The fixed axle of a geared hub motor, held in a sprung arm. z = 0 is the arm's outer face, outward positive.

- Arm: 26 mm thick, bore 20.03. Behind it an 8 mm torque plate (20.2 mm hole, 17.2 across flats) and an M20 × 1.5 nut, 10 high.
- 9 mm sleeve, then a 6004 bearing at z = 9 to 21.
- Stator hub, bore 22, z = 39 to 51.5, pressed.
- Two 6902 bearings, z = 54 to 68, then a 15 mm circlip.
- Turning sun gear, bore 14, z = 72 to 89.
- Planet carrier, bore 12, z = 90 to 108.7, pressed, 4 mm keyway.
- 6001 bearing, z = 109 to 117; cover at 118.

An 11 mm cable enters from the arm's side, and its wires leave sideways between z = 22 and 38. The carrier brings 30 N·m, reversing. The wheel brings 520 N at z = 73 and 205 N sideways, 127 mm below. 240 a year.

Everything beyond the 25 mm collar slides on from the outer end, so the diameters fall in steps: 22, 18, 15, 13.5 and 12 mm. Each step is a shoulder or clears the next part; the 13.5 mm neck runs free inside the sun.

The outer bearing's 573 N bends the 15 mm shoulder at z = 54 to 102 MPa. The carrier's torque puts 88 MPa of shear into the 12 mm seat, before the keyseat is taken off. That asks for 42CrMo4.

A 12 mm bore takes the cable, but stops at z = 38, so the thin outer half stays solid. An 8 × 16 mm slot through the thick collar lets the wires out.

The thread has two flats, 17 mm apart, for the torque plate. Stator and carrier seats are ground oversize for their press fits, the first to 22.06 mm, the second to s6, which is 12.028 to 12.039 mm; the model's 12.025 mm shows the mean interference with an H7 bore. The key only backs up the second. The axle is turned from both ends, then milled and ground.

The model, in CadQuery:

```python
"""Axle. z = 0 lies in the arm's outer face. The flats and the keyseat face x, and so does the wire slot."""

import cadquery as cq

BEARINGS = {"6004": (20, 42, 12), "6001": (12, 28, 8), "6902": (15, 28, 7), "688": (8, 16, 5)}
TIGHT = 0.06
BREAK, EASE = 0.5, 0.3  # large and small lead-in chamfer
CIRCLIP = 14.3, 19.5, 1, 1.1  # DIN 471 for a 15 mm shaft: groove, outside, thickness, width of the groove
SLEEVE_L = 9
AXLE_END = -47
AXLE_THREAD_D = 20
AXLE_FLATS = 17
AXLE_SEAT_AT = -20
AXLE_RELIEF = (17.6, 3.5)
AXLE_COLLAR_D, AXLE_NECK_D, AXLE_BORE, WIRE_SLOT = 25, 13.5, 12, (8, 22, 38)  # slot: width, from, to
KEY = (4, 18)
KEY_AT = 99.5
KEYSEAT = 2.5
STATOR_BORE = 22
STATOR_L = 24
STATOR_AT = 26
STATOR_HUB_AT = 39
BRAKE_PILOT_L = 1.5
ROTOR_BEARING_AT = 54
ROTOR_CAP_AT = 72
CARRIER_AT = 90
CARRIER_SEAT_D = BEARINGS["6001"][0] + 0.025  # drawn with the mean interference of H7/s6: friction carries 60 N m, twice the peak, and the key backs it
TIP_RELIEF = 11.6, 107.5, 108.5  # between the carrier's seat and the bearing's: floor, from, to
OUTER_BEARING_AT = 109
ROTOR_SEAT_D, STATOR_SEAT_D = BEARINGS["6902"][0] - 0.005, STATOR_BORE + TIGHT  # as ground: h6, a push fit in the rotor's bearings, and tight in the stator
BRAKE_AT = STATOR_AT + STATOR_L
CIRCLIP_AT = ROTOR_BEARING_AT + 2 * BEARINGS["6902"][2]


def half_section(*corners):
    """The section of a turned piece through corners (diameter, z); a third number chamfers its corner."""
    ring, points = [cq.Vector(c[0] / 2, c[1]) for c in corners], []
    for k, (here, corner) in enumerate(zip(ring, corners)):
        sides = ring[k - 1], ring[(k + 1) % len(ring)]
        points += [here + (side - here).normalized() * corner[2] for side in sides] if len(corner) > 2 else [here]
    return cq.Workplane("XZ").polyline([(p.x, p.y) for p in points]).close()


(seat, _, width), (tip, _, tip_w), rotor, (groove_d, _, _, groove_w) = BEARINGS["6004"], BEARINGS["6001"], ROTOR_SEAT_D, CIRCLIP
collar_at, neck_at, end, shoulder = SLEEVE_L + width, ROTOR_CAP_AT - BREAK, OUTER_BEARING_AT + tip_w, BEARINGS["6902"][0] + 3
(relief_d, relief_l), (slot_w, slot_from, slot_to), hub, hub_end = AXLE_RELIEF, WIRE_SLOT, STATOR_SEAT_D, BRAKE_AT + BRAKE_PILOT_L
waist, seat_end, tip_at = TIP_RELIEF

axle = half_section(
    (AXLE_BORE, AXLE_END, BREAK), (AXLE_THREAD_D, AXLE_END, 1.2), (AXLE_THREAD_D, AXLE_SEAT_AT - relief_l), (relief_d, AXLE_SEAT_AT - relief_l),
    (relief_d, AXLE_SEAT_AT), (seat, AXLE_SEAT_AT, BREAK), (seat, collar_at), (AXLE_COLLAR_D, collar_at), (AXLE_COLLAR_D, STATOR_HUB_AT),
    (hub, STATOR_HUB_AT), (hub, hub_end, BREAK), (shoulder, hub_end), (shoulder, ROTOR_BEARING_AT), (rotor, ROTOR_BEARING_AT),
    (rotor, CIRCLIP_AT), (groove_d, CIRCLIP_AT), (groove_d, CIRCLIP_AT + groove_w), (rotor, CIRCLIP_AT + groove_w), (rotor, neck_at, EASE),
    (AXLE_NECK_D, neck_at), (AXLE_NECK_D, CARRIER_AT), (CARRIER_SEAT_D, CARRIER_AT), (CARRIER_SEAT_D, seat_end), (waist, seat_end),
    (waist, tip_at), (tip, tip_at), (tip, end, BREAK), (0, end), (0, slot_to + 0.3 * AXLE_BORE), (AXLE_BORE, slot_to),
).revolve(360, (0, 0, 0), (0, 1, 0))

flats = (
    cq.Workplane("XY", origin=(0, 0, AXLE_SEAT_AT - relief_l))
    .rarray(AXLE_FLATS + AXLE_THREAD_D, 1, 2, 1)
    .rect(AXLE_THREAD_D, AXLE_THREAD_D)
    .extrude(AXLE_END - AXLE_SEAT_AT)
)
wire_slot = (
    cq.Workplane("YZ", origin=(0, 0, (slot_from + slot_to) / 2))
    .slot2D(slot_to - slot_from, slot_w, 90)
    .extrude(AXLE_COLLAR_D)
)
keyseat = (
    cq.Workplane("YZ", origin=(tip / 2 - KEYSEAT, 0, KEY_AT))
    .slot2D(KEY[1], KEY[0], 90)
    .extrude(KEY[0])
)

result = axle.cut(flats).cut(wire_slot).cut(keyseat)
```
